Design the upright wall at the front of a pallet truck's rear frame, 300 a year, indoors. Datum: floor and truck's middle; "out" means both sides.

- Lift ram: pushes down 20 kN, 29 mm ahead of the wall, on seats welded 235 to 437 high. Its 22 mm port passes at 385.
- Side members, 20 mm thick, weld on behind at 185 out.
- Covers follow the corners 350 out/465 high, 292/530 and 214/710. The floor stays 50 clear.
- Cranks at 185 out pass through, 52 wide, up to 222 high. Their 51 mm rod pins are drawn inward at 135 high.
- Link pairs at 185 out, 10 mm plates 22 apart, sweep 499 to 621 high.
- Pump: M10 at 244 and 326 right, 295 high. Electronics: M6 at 110 out, 505 and 670 high.
- M12 sensors: 120 right, 95 and 190 high. Sensor leads: 255 out, 480 high.

One plate locates everything, so I cut the whole wall by laser from 8 mm S235 and let the parts behind it add stiffness. It is 700 mm wide, 660 mm high and needs no bends. Over the height of the ram's seats, the shear is 20,000 / (2 x 8 x 200) = 6 MPa. The ram's lever counts for more: it is 33 mm to the middle of the plate, so each seat twists the wall with 10,000 x 33 = 330,000 Nmm. Over the same height that adds 3 x 330,000 / (200 x 8²) = 77 MPa. The sum of 84 MPa stays below the 136 MPa at which S235 yields in shear.

The outline follows the covers, with corners rounded at 12 mm. Two slots, 58 mm wide and open at the bottom, let the cranks through with 3 mm beside their pin ends. They stop at 235 mm, 13 mm above the cranks. A side window, 36 mm high, reaches 50 mm inward from each slot, so the rod pins can be drawn without taking the frames apart.

Each link has its own slot of 15 x 136 mm, which leaves steel between the pair. The ram's port gets a 36 mm hole, since the ram tilts a little. The sensor holes take a fine thread.

The model, in FreeCAD:

```python
"""Bulkhead, drawn lying flat: x points right as seen from the forks, y is the height above the floor, and z runs from the rear face toward the forks."""

from math import asin, cos, degrees, radians, sin, tan

import FreeCAD as App
import Part
from FreeCAD import Vector

SIDES = (1, -1)
CLEAR = {3: 3.4, 4: 4.5, 5: 5.5, 6: 6.6, 8: 9, 10: 11}  # ISO 273 medium clearance holes
WELD_FLOAT = 1  # side play at each face of a pivot, where a link joins the two welded frames
LIFT = 95
FORK_W = 170
FORK_X = (540 - FORK_W) / 2  # the 200 mm gap takes a Euro pallet's 145 mm centre block
TIP_LEAD_X = FORK_X + 70
TIP_LEAD_TOP = 480
LUG_T, LINK_T = 20, 10
LINK_X = LUG_T / 2 + WELD_FLOAT  # inner face of a link plate, from the middle of the fork
ARM = 170  # the bell cranks and the upper links form a parallelogram
SWING = degrees(asin(LIFT / 2 / ARM))
ROCKER_AT = (46, 95 + LIFT)
LOWER_AT = (ROCKER_AT[0] + ARM * cos(radians(SWING)), ROCKER_AT[1] - LIFT / 2)
UPPER_AT = (LOWER_AT[0], 560)
CRANK = (32, -48)  # rod pin on the bell crank, with the arm along x
RAM_AT = (45, 330)
RAM_PORT = 55
BULKHEAD_T = 8
BODY_X = 350
BODY_TOP = 710
BULKHEAD_Z = 50
SHOULDER_Z = 465
FLANK = [(BODY_X, SHOULDER_Z), (292, 530), (214, BODY_TOP)]  # the body's side, from the shoulder up
SHEET = 2
FLANK_R = 10
PUMP_X = 285
PUMP_Z = 295
PUMP_HOLES = 82
LIFT_SWITCH_X = 120
TRAY_SCREWS = [(s * 110, z) for s in SIDES for z in (505, 670)]


def turn(point, angle, about=(0, 0)):
    """A point turned by an angle about the origin, then moved to a place."""
    c, s = cos(radians(angle)), sin(radians(angle))
    return about[0] + point[0] * c - point[1] * s, about[1] + point[0] * s + point[1] * c


def both(half):
    """The right half of an outline, followed by its mirror image."""
    return [*half, *[(-x, *rest) for x, *rest in reversed(half)]]


def outline(*corners):
    """A polygon; a third number rounds that corner."""
    points = [Vector(c[0], c[1], 0) for c in corners]
    bends = []  # each corner's start, middle and end, or just its point
    for i, (x, y, *radius) in enumerate(corners):
        p = points[i]
        if radius:
            r = radius[0]
            back = (points[i - 1] - p).normalize()
            ahead = (points[(i + 1) % len(points)] - p).normalize()
            half = back.getAngle(ahead) / 2
            middle = (back + ahead).normalize()
            reach = r / tan(half)
            bends.append([p + back * reach, p + middle * (r / sin(half) - r), p + ahead * reach])
        else:
            bends.append([p])
    edges = []
    for i, bend in enumerate(bends):
        edges.append(Part.LineSegment(bends[i - 1][-1], bend[0]).toShape())
        if len(bend) == 3:
            edges.append(Part.Arc(*bend).toShape())
    return Part.Face(Part.Wire(edges))


def cut_holes(plate, d, points):
    """Round holes through the plate."""
    return plate.cut([Part.makeCylinder(d / 2, BULKHEAD_T, Vector(x, y, 0)) for x, y in points])


CRANK_AT = turn(CRANK, -SWING, ROCKER_AT)
LIFT_SWITCH_HOLES = [(LIFT_SWITCH_X, ROCKER_AT[1] - drop) for drop in (0, LIFT)]  # they face the tube that joins the cranks, one with the forks up and one with the forks down
PUMP_SCREWS = [(PUMP_X + s * PUMP_HOLES / 2, PUMP_Z) for s in SIDES]


def flank():
    return [(*p, FLANK_R + SHEET) for p in FLANK]


inner, outer, pin = FORK_X - 29, FORK_X + 29, round(CRANK_AT[1])
way_out = [(inner, pin - 18), (inner - 50, pin - 18, 8), (inner - 50, pin + 18, 8), (inner, pin + 18)]  # the rods' pins are drawn here, to level the forks
slot = [(inner, BULKHEAD_Z), *way_out, (inner, 235, 8), (outer, 235, 8), (outer, BULKHEAD_Z)]  # for the bell cranks

up = Vector(0, 0, BULKHEAD_T)
bulkhead = outline(*both([*slot, (BODY_X, BULKHEAD_Z), *flank()])).extrude(up)

w, h = (LINK_T + 5) / 2, 136 / 2
link_slot = outline((-w, -h, 4), (w, -h, 4), (w, h, 4), (-w, h, 4)).extrude(up)
bulkhead = bulkhead.cut([
    link_slot.translated(Vector(s * FORK_X + k * (LINK_X + LINK_T / 2 + 1), UPPER_AT[1], 0))
    for s in SIDES for k in SIDES
])

bulkhead = cut_holes(bulkhead, 36, [(0, RAM_AT[1] + RAM_PORT)])
bulkhead = cut_holes(bulkhead, 12, [(s * TIP_LEAD_X, TIP_LEAD_TOP) for s in SIDES])
bulkhead = cut_holes(bulkhead, 12, LIFT_SWITCH_HOLES)
bulkhead = cut_holes(bulkhead, CLEAR[10], PUMP_SCREWS)
bulkhead = cut_holes(bulkhead, CLEAR[6], TRAY_SCREWS)

result = bulkhead
Part.show(result)
```
